- Job: end stop on the tail of a climbing cam's wire-rope stem. It passes the whole load of a fall from the grip piece into the rope.
- Rope: stainless, 4.8 mm, up to 7% over size.
- Datum: the step inside the grip piece, which is aluminium with a yield of 503 MPa. Below the step is a 6.5 mm hole, 5 mm long, where epoxy holds this part when the thumb pushes the grip piece down the rope. Above it is a 9.0 mm well.
- Webbing crosses the well 6.8 mm above the step and must not be touched.
- A hand-pulled slider with a 5.3 mm bore runs on the rope below. This part's lower end must stop it 19 mm below the step.
- Load: 10 kN without breaking, pulling the rope down away from the step.
- Used outdoors, in wet and salt.
- Quantity: 1,500 a year.

Swaging grips a rope without heat and stays slim enough for the 6.5 mm hole. The blank is turned over size from 304 stainless bar, drilled through, and pressed down cold over the rope.

- **Shank:** finished at 6.4 mm, with the rope compacted to 4.2 mm inside. The wall carries 10 kN / 18.3 mm² = 546 MPa. Annealed 304 could not, but the swaging hardens it to about 750 MPa tensile. This needs a pull test.
- **Length:** 23.5 mm in all, 19 of it below the step, so the lower end is also the slider's stop. The grip on the rope is then only 32 MPa in shear.
- **Collar:** 8.8 mm across, to fill the well. It presses on the aluminium at 362 MPa. Its 4.5 mm height leaves 2.3 mm below the webbing.

The part in FreeCAD (millimetres):

```python
"""Ferrule. Swaged cold onto the cable from end to end; its collar bears on the step in the grip piece.

The origin is at the lower end, 19 mm below the step, and +Z points up toward the webbing.
ferrule_z and thumb_z are the heights of this part's and the grip piece's lower ends above the cam's axle.
"""

import FreeCAD as App
import Part
from FreeCAD import Vector

ferrule_z, ferrule_d = 110, 6.4
swaged_d, collar_d, collar_h = 4.2, 8.8, 4.5
seat_l = 5
thumb_z = 124
ferrule_l = thumb_z - ferrule_z + seat_l + collar_h

sleeve = Part.makeCylinder(ferrule_d / 2, ferrule_l - collar_h)
collar = Part.makeCylinder(collar_d / 2, collar_h, Vector(0, 0, ferrule_l - collar_h))
bore = Part.makeCylinder(swaged_d / 2, ferrule_l + 2, Vector(0, 0, -1))

ferrule = sleeve.fuse(collar).cut(bore)

result = ferrule
Part.show(result)
```
